Rollers running along both flanks of a rail keep a transfer car on line. We need the piece that hangs a pair of them from the car's end beam.

Datums are the rail's middle plane, the beam's upright face and the level where the roller pins' collars seat. The pins stand 135.3 mm either side of the rail's middle and 45 mm out from the beam. Each has an M20 shank pointing up, 36 mm long with its lock nut, and is turned to adjust the roller. The beam covers heights 5 to 85 mm and has M12 threads at ±137 mm, 52 mm up. The rail's top is 20 mm below the seat.

A roller can push sideways with 1.8 kN, 65 mm below the seat. Each car takes four pieces, two of them without rollers: 240 a year.

The pins need a level seat and the beam an upright one, which is what a rolled angle offers. An 80 × 80 × 10 mm angle in S235 is sawn to 400 mm and drilled, with nothing to weld or fold.

The flat leg lies at the bottom. At 45 mm out, the pins stand midway between the upright's inner face and the leg's edge, 35 mm from each, so the M20 nut and a spanner have room. The 10 mm leg also leaves 26 mm of shank for the nut.

The side push tilts the pin with 1.8 kN × 70 mm = 126 N m about the leg's mid-thickness. If the flat leg takes this alone, half on each side of the 20.5 mm hole, it sees about 64 MPa. The upright's two 13.5 mm holes let the angle be set parallel to the rail's top before its screws are tightened; the beam's face sets it square to the rail.

The part in CadQuery (millimetres):

```python
"""Guide angle."""

import cadquery as cq

SIDES = (1, -1)  # right, left
CLEAR = {4: 4.5, 5: 5.5, 6: 6.6, 8: 9, 10: 11, 12: 13.5, 14: 16, 16: 18}  # clearance holes
RAIL = (120, 80, 8, 12)  # width, height, wall, corner
ANGLE_LEG, ANGLE_T, ANGLE_LENGTH, ANGLE_Z = 80, 10, 400, 170
ANGLE_SCREW_X, ANGLE_SCREW_Z = 137, 222
GUIDE_D = 150
GUIDE_OUT = 45
GUIDE_PLAY = 0.3
GUIDE_X = (RAIL[0] + GUIDE_D) / 2 + GUIDE_PLAY
SHANK_D = 20


def angle_section(plane, leg, t):
    return (
        cq.Workplane(plane)
        .polyline([(0, 0), (leg, 0), (leg, t), (t, t), (t, leg), (0, leg)])
        .close()
    )


def make_guide_angle():
    """Its heel lies against the beam; the flat leg points to +y."""
    angle = angle_section("YZ", ANGLE_LEG, ANGLE_T).extrude(ANGLE_LENGTH / 2, both=True)
    screw_holes = (
        cq.Workplane("XZ")
        .pushPoints([(s * ANGLE_SCREW_X, ANGLE_SCREW_Z - ANGLE_Z) for s in SIDES])
        .circle(CLEAR[12] / 2)
        .extrude(-ANGLE_T)
    )
    shank_holes = (
        cq.Workplane("XY")
        .pushPoints([(s * GUIDE_X, GUIDE_OUT) for s in SIDES])
        .circle((SHANK_D + 0.5) / 2)
        .extrude(ANGLE_T)
    )
    return angle.cut(screw_holes).cut(shank_holes)


result = make_guide_angle()
```
